- Closes a walking toy's torso from below and carries it on two hips. 326 g can rest on one leg, 18.5 mm off centre.
- Datum: x from the middle, y aft of the hip axes, z from the ground.
- Torso shell: about 65 x 60 inside, hem z 59.
- Hips at x ±18.5, turning ±30 degrees: servo face z 63, shaft down, its case from z 67 up and forward to y -17; tapered 8.5 mm journal, on a plate with its top at z 56.5. A 1.3 mm lead rises 10.5 in front of each axis and turns with the leg; its plug needs a 3.8 gap.
- Chassis: four 4 mm posts at x ±28.3, y -15.5 and 6, feet z 62.8, for 2 x 8 screws.
- Cell 52 x 10 x 34, front at y 10.6, swells 1.1.
- Upright boards, 1.6 thick: main, 52 wide, rear face y -19; port, 26.4 wide, x -2.4 to -0.8, centred y -4.3, with USB-C (plug 6.5 x 12.5) at y -12.1 and microSD at y 1.1, facing down. At the card the port board has a tongue, 15.6 wide, down to z 59.6. A charging lamp shows at x 6.6, y -12.1.
- 60,000 a year.

The hips decide this piece. Standing on one leg bends a hip by 3.2 N x 18.5 mm = 59 N mm. A 1.7 mm plate alone can't guide that, so each bearing is a tube 6.1 mm long, and the couple is about 10 N at its ends. The bore has 0.15 mm of play and the journal's own taper. An 11.4 mm collar below rests on the journal's plate and takes the weight. The tube stops 0.35 mm short of the servo, so tightening the servo's screw can't clamp the bearing.

One injection moulding in white ABS does the rest. Curved slots 3.8 mm wide pass the ankle leads' plugs and let the leads swing the full 30 degrees. A bay holds the cell, 11.1 mm wide at its foot for swelling; its walls taper from 1.7 mm there to 1.1 at the top. Grooves stand the two boards upright. Underneath, a shallow 9 x 29 mm recess takes the USB plug's body and a fingertip at the card. The chassis screws enter from below, in wells.

The part in CadQuery (millimetres):

```python
"""Torso floor."""

import math
import cadquery as cq

DRAFT = 1.0
RIB_DRAFT = 0.6
PLAY = 0.15  # a side, between mouldings that nest
CLOSE_RUN = 0.15
BIG_CLEAR = 2.3
BIG_BOSS = 4.0
BIG_WELL = 4.4
HIP_X = 18.5
HEM_Z, TORSO_TOP, TORSO_WALL = 59, 120.2, 1.7
TORSO_PROFILE = [(-35.4, 55), (-34.6, 70), (-33.6, 86), (-32.5, 96), (-30.7, 104), (-28.3, 110), (-25.7, 114), (-21.6, 117.5), (-16.5, 119.5), (-9, 120.2),
                 (0, 120.2), (10, 120.2), (18, 120.2), (23, 120.1), (26, 119.2), (27.2, 116.5), (27.4, 110), (27.8, 90), (28.6, 55)]
TORSO_ROWS = [(0, 0, 0, 0, 0), (13, 0.6, 0, 0.3, 4), (21, 1.8, 0, 0.9, 9), (26, 3.1, 0.1, 1.8, 17), (30, 5, 0.6, 3.7, 30), (32.5, 7.2, 1.6, 6.5, 48), (33.9, 9.4, 2.9, 9.8, 68), (34.4, 11.5, 4.2, 13, 84)]
SERVO_WIDE = 12
SERVO_DOME = 4
HIP_SERVO_Z = 63
FLOOR_TOP = 60.7
FLOOR_REAR = 26.2
POST_X, POST_Y, POST_FOOT = 28.3, (-15.5, 6), 62.8
HIP_JOURNAL = 8.5
HIP_COLLAR = 11.4
HIP_PLATE_Z = (55, 56.5)
LEAD_R = 10.5
LEAD_SWING = 24
HIP_FLOAT = 0.35  # between a hip servo and its seat, so that the horn's screw cannot clamp the floor's bearing
PLUG_WAY = 3.8
CELL_SIZE = (52, 10, 34)
CELL_Y = 10.6
CELL_SWELL, BAY_TOP, BAY_WALL = 1.1, 88, 1.7  # the cell's bay: room to swell at its foot, where it is narrowest
MAIN_BOARD = (52, 49, 1.6)
MAIN_Y = -19
PORT_BOARD, PORT_X, PORT_Y = (26.4, 28.2, 1.6), -2.4, -4.3
PORT_TONGUE = (15.6, 1.1)
USB_Y, USB_MOUTH, CARD_Y, CARD_MOUTH = -12.1, (3.8, 9.5), 1.1, (2.1, 14.4)  # USB-C receptacle, microSD socket
PORT_WELL, PORT_WELL_Y = (9, 29, 0.6), -4.6  # takes a USB-C plug's body, 6.5 x 12.5, and a fingertip at the card
UP = cq.Vector(0, 0, 1)
DOWN = cq.Vector(0, 0, -1)
SIDES = (1, -1)
FAR = 200


def sin(degrees):
    return math.sin(math.radians(degrees))


def cos(degrees):
    return math.cos(math.radians(degrees))


def tan(degrees):
    return math.tan(math.radians(degrees))


def pin(at, way, d, length):
    return cq.Solid.makeCylinder(d / 2, length, cq.Vector(*at), way)


def boss(tip, way, d, length, draft=RIB_DRAFT):
    """A drafted post or core pin, d across at its tip, which widens along way toward its root."""
    return cq.Solid.makeCone(d / 2, d / 2 + length * tan(draft), length, cq.Vector(*tip), way)


def lead_in(mouth, way, d, size=0.4):
    """The chamfer at the mouth of a bore that runs along way."""
    return cq.Solid.makeCone(d / 2 + size, d / 2, size, cq.Vector(*mouth), way)


def rib(x, y, z, draft=RIB_DRAFT):
    """A drafted wall or pocket. Its range in z runs from tip to root; the other two ranges hold at the tip."""
    tip, root = z
    wide, deep = abs(x[1] - x[0]), abs(y[1] - y[0])
    more = 2 * abs(root - tip) * tan(draft)
    return (
        cq.Workplane("XY", origin=(sum(x) / 2, sum(y) / 2, tip))
        .rect(wide, deep)
        .workplane(offset=root - tip)
        .rect(wide + more, deep + more)
        .loft(ruled=True)
    )


def rounded(size, r, inset=0):
    """A rounded rectangle, drawn in all round by inset."""
    return cq.Sketch().rect(size[0] - 2 * inset, size[1] - 2 * inset).vertices().fillet(max(r - inset, 0.3))


def faired(rows, count, step):
    """count rows at even steps, on curves through the given rows that never overshoot them."""
    steps = [step(a, b) for a, b in zip(rows, rows[1:])]
    rates = [[(v - u) / h for u, v in zip(a, b)] for a, b, h in zip(rows, rows[1:], steps)]
    slopes = [rates[0], *([2 * p * q / (p + q) if p * q > 0 else 0 for p, q in zip(a, b)] for a, b in zip(rates, rates[1:])), rates[-1]]
    out = []
    for i in range(count):
        s, k = i * sum(steps) / (count - 1), 0
        while k < len(steps) - 1 and s > steps[k]:
            s, k = s - steps[k], k + 1
        t, h = s / steps[k], steps[k]
        out.append([(1 + 2 * t) * (1 - t) ** 2 * a + t * (1 - t) ** 2 * h * p + t * t * (3 - 2 * t) * b + t * t * (t - 1) * h * q
                    for a, b, p, q in zip(rows[k], rows[k + 1], slopes[k], slopes[k + 1])])
    return out


def torso_skin(inset=0.0):
    profile = [cq.Vector(0, *p) for p in faired(TORSO_PROFILE, 2 * len(TORSO_PROFILE) - 1, lambda a, b: 1)]
    run = [0.0]
    for a, b in zip(profile, profile[1:]):
        run.append(run[-1] + (b - a).Length)
    rows = [(-x, chest, top, back, -lean) for x, chest, top, back, lean in TORSO_ROWS[:0:-1]] + TORSO_ROWS
    low, sections = profile[0].z, []
    for x, chest, top, back, lean in faired(rows, 27, lambda a, b: math.dist(a[:2], b[:2]) ** 0.8):
        line = [cq.Vector(0, p.y + chest * min(max((5 - p.y) / 21, 0), 1) - back * min(max((p.y - 2) / 21, 0), 1), p.z - top * (p.z - low) / (TORSO_TOP - low)) for p in profile]
        points = []
        for k, p in enumerate(line):
            along = (line[min(k + 1, len(line) - 1)] - p).normalized() if k == 0 else (p - line[k - 1]).normalized()
            along = along + (line[k + 1] - p).normalized() if 0 < k < len(line) - 1 else along
            p = p + along.normalized().cross(cq.Vector(1, 0, 0)) * (inset * cos(lean))
            points.append(cq.Vector(x * (1 - (p.z - HEM_Z) * tan(DRAFT) / TORSO_ROWS[-1][0]) - inset * sin(lean), p.y, p.z))
        sections.append(cq.Wire.assembleEdges([cq.Edge.makeSpline(points, parameters=run), cq.Edge.makeLine(points[-1], points[0])]))
    return cq.Solid.makeLoft(sections)


POSTS = [(side * POST_X, y) for side in SIDES for y in POST_Y]


def hip_journal(x=0.0, play=0.0):
    """Journal and bore have the same draft, so that the gap is even."""
    return boss((x, 0, HIP_SERVO_Z), DOWN, HIP_JOURNAL + play, HIP_SERVO_Z - HIP_PLATE_Z[0])


def hem(x=0.0, y=0.0):
    return cq.Workplane("XY", origin=(x, y, HEM_Z))


def lead_slot(x):
    inner, outer = LEAD_R - PLUG_WAY / 2, LEAD_R + PLUG_WAY / 2
    start, end = 270 - LEAD_SWING, 270 + LEAD_SWING
    return (
        hem(x)
        .moveTo(outer * cos(start), outer * sin(start))
        .threePointArc((0, -outer), (outer * cos(end), outer * sin(end)))
        .tangentArcPoint((inner * cos(end), inner * sin(end)), relative=False)
        .tangentArcPoint((inner * cos(start), inner * sin(start)), relative=False)
        .tangentArcPoint((outer * cos(start), outer * sin(start)), relative=False)
        .close()
        .extrude(FLOOR_TOP - HEM_Z)
    )


seat, collar = HIP_SERVO_Z - HIP_FLOAT, HIP_PLATE_Z[1] + 0.05
port, face = (PORT_X - PLAY, PORT_X + PORT_BOARD[2] + PLAY), PORT_X + PORT_BOARD[2]
bay = ((CELL_SIZE[0] + 0.6, CELL_SIZE[1] + CELL_SWELL), 0.3)
bay_at = (0, CELL_Y - 0.05 + bay[0][1] / 2)
bay_high = BAY_TOP - FLOOR_TOP
bay_plane = cq.Workplane("XY", origin=(*bay_at, FLOOR_TOP))

# the flat at the rear keeps the gate mark off the shell
slab = cq.Workplane("XY", origin=(-FAR, -FAR, HEM_Z)).box(2 * FAR, FAR + FLOOR_REAR, FLOOR_TOP - HEM_Z, centered=False)
floor = cq.Workplane(obj=torso_skin(TORSO_WALL + PLAY)).intersect(slab)
for x, y in POSTS:
    floor = floor.union(boss((x, y, POST_FOOT + 0.8), DOWN, BIG_WELL + 2.4, 3.5))

floor = floor.union(bay_plane.placeSketch(rounded(*bay, -BAY_WALL)).extrude(bay_high, taper=RIB_DRAFT))
floor = floor.cut(
    bay_plane.placeSketch(
        rounded(*bay),
        rounded(*bay, -bay_high * tan(RIB_DRAFT)).moved(cq.Location(cq.Vector(0, 0, bay_high))),
    ).loft()
)

for side in SIDES:
    # the hip's bearing; its collar rests on the horn's plate
    floor = floor.union(boss((side * HIP_X, 0, seat), DOWN, SERVO_WIDE + 0.5, 3))
    floor = floor.union(boss((side * HIP_X, 0, collar), UP, HIP_COLLAR, HEM_Z - collar))
    floor = floor.union(rib((side * HIP_X - 4.5, side * HIP_X + 4.5), (-14.8, -13.6), (seat + SERVO_DOME, FLOOR_TOP)))  # the servo's rest
    for y, way in ((MAIN_Y + PLAY, 1), (MAIN_Y - MAIN_BOARD[2] - PLAY, -1)):  # groove for the main board
        floor = floor.union(rib((side * 21.5, side * 25), (y, y + way * 1.0), (64, FLOOR_TOP)))
    edge = PORT_Y + side * PORT_BOARD[0] / 2
    floor = floor.union(rib((port[0] - 1.1, port[1] + 1.1), (edge - side * 0.6, edge + side * 1.2), (65, FLOOR_TOP)))

floor = floor.cut(rib(port, (PORT_Y - PORT_BOARD[0] / 2 - PLAY, PORT_Y + PORT_BOARD[0] / 2 + PLAY), (FLOOR_TOP, BAY_TOP + 1)))
for side in SIDES:
    floor = floor.cut(hip_journal(side * HIP_X, CLOSE_RUN))
    floor = floor.cut(lead_slot(side * HIP_X))  # the ankle's lead swings in this

through = FLOOR_TOP - HEM_Z
floor = (
    floor
    .cut(hem(face + 1.65, USB_Y).rect(*USB_MOUTH).extrude(through).edges("|Z").fillet(0.6))
    .cut(hem(sum(port) / 2, CARD_Y).rect(port[1] - port[0], PORT_TONGUE[0] + 2 * PLAY).extrude(through))
    .cut(hem(face + CARD_MOUTH[0] / 2, CARD_Y).rect(*CARD_MOUTH).extrude(through))
    .cut(hem(PORT_X + 9, USB_Y).circle(0.8).extrude(through))  # shows the charging lamp
    .cut(hem(PORT_X + PORT_BOARD[2] + 1.2, PORT_WELL_Y).rect(*PORT_WELL[:2]).extrude(PORT_WELL[2]).edges("|Z").fillet(2.5))
)

for side in SIDES:
    floor = floor.cut(lead_in((side * HIP_X, 0, collar), UP, HIP_JOURNAL + CLOSE_RUN, 0.45))
for x, y in POSTS:
    floor = (
        floor
        .cut(pin((x, y, HEM_Z), UP, BIG_WELL, POST_FOOT - 1.6 - HEM_Z))
        .cut(pin((x, y, HEM_Z), UP, BIG_CLEAR, 6))
        .cut(pin((x, y, POST_FOOT), UP, BIG_BOSS + 0.2, 2))
    )

result = floor
```
